- Outlet valve body of a reagent dispenser. It must also shut by itself when the spout is pulled off.
- Distances run outward from the pump port's floor. The port is tapped M12 × 1 from 2 to 9.5 mm.
- A glass seat, Ø8 × 3.5 mm, seals on that floor. Its back is stepped to Ø7.2 for 0.9 mm, widening to Ø8 at 1.4 mm.
- Two Ø5 balls with a Ø3.6 spring between them follow it. The outer ball's centre is at 15.5 mm, held by the spout's Ø2.8 probe; freed, it must close after 1.2 mm.
- The spout's plug, Ø6.9 and 9 mm long with a Ø7.15 sealing bead, stops against the body's end at 33 mm.
- A cover wall with a Ø12.4 hole ends at 19 mm. Rails 14.4 mm apart reach on to 24 mm.
- 1.9 MPa; concentrated reagents; 121 °C.
- 20,000 a year.

One bore holds both valves: the glass seat faces the pump and a second seat, part of the body, faces the spout. PFA resists the reagents and is soft enough for a ball to seal on it. The body is moulded, then the plug's socket is drilled and reamed.

The glass seat stands 0.3 mm proud of the nose, and the Ø14 collar stops 0.3 mm short of the cover, so the thread clamps the seat alone. A lip, staked in to Ø7.4 over the seat's step, keeps the loose parts in.

The chamber is Ø6.2, with four ribs that guide the balls at Ø5.3 and leave room for liquid between them. It ends in a 45° cone. There the freed ball rests on a Ø3.5 circle, outside the Ø3.2 throat that passes the probe.

The socket is Ø7 and 10 mm deep, so the plug's bead is squeezed by 0.15 mm. Outside is a hexagon 11 mm across flats. It fits between the rails and stands 9 mm beyond them for the spanner.

The part in CadQuery (millimetres):

```python
"""Discharge valve."""

from math import sqrt
import cadquery as cq

PLAY = 0.2  # a side, between mouldings
PRESS = 0.08  # on the diameter, for what is machined, or also clamped, barbed, keyed or welded
PORT_D = 12
OUTLET_Y = -8
BOSS_Y = -27
BALL_D, BALL_LIFT, GUIDE_D = 5, 1.2, 5.3
SEAT_D = 8
SEAT_H = 3.5
SEAT_MOUTH = 5
SEAT_BEAD = 7.4
BALL_RISE = BALL_D / sqrt(2) - SEAT_MOUTH / 2  # centre above the seat's face
NOSE_D = 10.6
NOSE_L = 3.5
OUTLET_AF = 11
SET_BACK = 0.3  # of the discharge valve's nose and collar, so that its thread clamps the seat and nothing else
SPRING_D = 3.6
SPRING_WIRE = 0.3
SPRING_L = 7
SPRING_NEST = sqrt(BALL_D**2 - (SPRING_D - 2 * SPRING_WIRE) ** 2) / 2
CHECK_AT = SEAT_H + BALL_RISE
SAFETY_AT = CHECK_AT + 2 * SPRING_NEST + SPRING_L
SAFETY_APEX = SAFETY_AT + BALL_LIFT + BALL_D / sqrt(2)
VALVE_L = 33
PLUG_D = 7
PROBE_D = 2.8
SOCKET_FROM = 1.5
SOCKET_DRILL = 6.8
SOCKET_DEPTH = 10
COLLAR_AT, THROAT = OUTLET_Y - BOSS_Y + SET_BACK, PROBE_D + 2 * PLAY


def turned(*corners):
    """A solid round z from (radius, z) corners."""
    return cq.Workplane("XZ").polyline(corners).close().revolve(360, (0, 0, 0), (0, 1, 0))


def valve_nose(face):
    return [(0, face), (NOSE_D / 2, face), (NOSE_D / 2, NOSE_L - 0.7), (PORT_D / 2, NOSE_L)]


room, socket, drill, seat, floor = 3.1, PLUG_D / 2, SOCKET_DRILL / 2, (SEAT_D - PRESS) / 2, VALVE_L - SOCKET_DEPTH

# its end stands clear of the cover's rails, for the spanner
spanner_hex = (
    cq.Workplane("XY")
    .workplane(offset=COLLAR_AT)
    .polygon(6, OUTLET_AF, circumscribed=True)
    .extrude(VALVE_L - COLLAR_AT)
)
body = turned(*valve_nose(SET_BACK), (PORT_D / 2, COLLAR_AT), (7, COLLAR_AT), (7, COLLAR_AT + 1.2), (0, COLLAR_AT + 1.2))
bore = turned(
    (0, SET_BACK), (seat + 0.1, SET_BACK), (SEAT_BEAD / 2, 0.8), (SEAT_BEAD / 2, 1), (seat, 1.35),  # staked over the seat's step
    (seat, SEAT_H), (room + 0.15, SEAT_H), (room, SAFETY_APEX - room), (THROAT / 2, SAFETY_APEX - THROAT / 2),
    (THROAT / 2, floor - 1.1), (drill, floor), (drill, floor + 0.5), (socket, floor + 0.5), (socket, VALVE_L - SOCKET_FROM),
    (socket + 0.4, VALVE_L), (0, VALVE_L),
)

# they guide the balls
guides = (
    cq.Workplane("XY")
    .workplane(offset=SEAT_H)
    .polarArray((GUIDE_D / 2 + room + 0.4) / 2, 45, 360, 4)
    .rect(room + 0.4 - GUIDE_D / 2, 0.9)
    .extrude(SAFETY_APEX - GUIDE_D / 2 + 0.1 - SEAT_H)
)

result = spanner_hex.union(body).cut(bore).union(guides)
```
